- Clear cover of a sealed centrifuge rotor, 6,300 rpm; plates must be visible through it.
- Datum: the face under the knob's upper washer, z = 0.
- Knob: 25 mm stem; washers 44 mm across leave 3.7 mm between them. Its 71 mm rim, at z = 26.5 to 33.5, needs finger room.
- Hub: boss 58 mm across, top at z = -18, the floor round it at z = -32. A 3.5 mm O-ring on a 53.2 mm groove floor, centred at z = -22.7, seals by 15 to 20% squeeze as the lid slides down.
- Rim: a rubber lip at radius 169 must be pressed down to z = 7. The seal's bore is radius 167.5, the bowl's outside 181.
- Buckets swing up to z = 5 out to radius 151, and to radius 160 at z = -5.
- Ethanol, steam at 121 °C.
- 600 a year.

Clear, and fit for repeated steam: PEI, injection-moulded with an even 3.5 mm wall. The sprue sits at the centre, where the 25.4 mm stem hole is drilled afterwards. Spin stresses the edge to about 1,270 x (0.1775 x 660)² = 17 MPa.

From a flat well under the knob the lid rises to z = 27.5, over the buckets, then drops to a flat brim whose underside lies at z = 7, on the rubber lip. The shallow start leaves room for fingers round the knob.

An inner skirt, down to z = -29, slides over the hub's O-ring. With 0.5° of draft its radius there is 29.5 mm, which gives 17% squeeze, and a 15° lead-in eases it on. An outer skirt at radius 166 guides the lid into the rim seal with 1.5 mm to spare.

The part in build123d (millimetres):

```python
"""Lid."""

import math
from build123d import *

LID_WALL, LID_HOLE, LID_R, LID_BRIM, LID_EDGE = 3.5, 25.4, 177.5, 10.5, 1.5
LID_LINE = [(LID_HOLE / 2, 0), (38, 0), (41, 4), (50, 4), (100, 25), (153, 28), (163, LID_BRIM), (LID_R, LID_BRIM)]
LID_RADII = [2, 4.5, 6, 150, 16, 2]
HUB_SKIRT_R, HUB_SKIRT_L = 29.4, 29  # slides over the hub's O-ring and squeezes it 17%
RIM_SKIRT_R, RIM_SKIRT_L = 166, 5  # guides the lid into the rim seal, clear of it
SKIRT_T, SKIRT_LEAD, SKIRT_LEAD_ANGLE, SKIRT_ROOT, DRAFT = 2.8, 4, 15, 1, 0.5


def tan(degrees):
    return math.tan(math.radians(degrees))


def at_radius(shapes, r):
    return shapes.filter_by(lambda v: abs(v.X - r) < 0.01)


def at_height(shapes, h):
    return shapes.filter_by(lambda v: abs(v.Y - h) < 0.01)


def skirt(r, way, top, end):
    """Section of a skirt whose working face is at radius r, with draft and a lead-in; its wall lies to one way of r."""
    lean = (top - end) * tan(DRAFT)
    return [(r - way * lean / 2, top), (r + way * lean / 2, end + SKIRT_LEAD), (r + way * (lean / 2 + SKIRT_LEAD * tan(SKIRT_LEAD_ANGLE)), end),
            (r + way * SKIRT_T, end), (r + way * (SKIRT_T + 2 * lean), top)][::way]


def lid_section():
    with BuildSketch() as section:
        with BuildLine():
            FilletPolyline(*LID_LINE, radius=LID_RADII)
            offset(amount=LID_WALL, side=Side.RIGHT)
        make_face()
        fillet(at_height(at_radius(section.vertices(), LID_R), LID_BRIM), LID_EDGE)
        Polygon(*skirt(HUB_SKIRT_R, 1, -1, -HUB_SKIRT_L), align=None)
        Polygon(*skirt(RIM_SKIRT_R, -1, LID_BRIM - 1, -RIM_SKIRT_L), align=None)
        for r, z in ((HUB_SKIRT_R + SKIRT_T / 2, -LID_WALL), (RIM_SKIRT_R - SKIRT_T / 2, LID_BRIM - LID_WALL)):
            roots = section.vertices().filter_by(lambda v: abs(v.Y - z) < 0.5 and abs(v.X - r) < SKIRT_T)
            fillet(roots, SKIRT_ROOT)
    return section.sketch


with BuildPart() as lid:
    with BuildSketch(Plane.XZ):
        add(lid_section())
    revolve(axis=Axis.Z)

result = lid.part
```
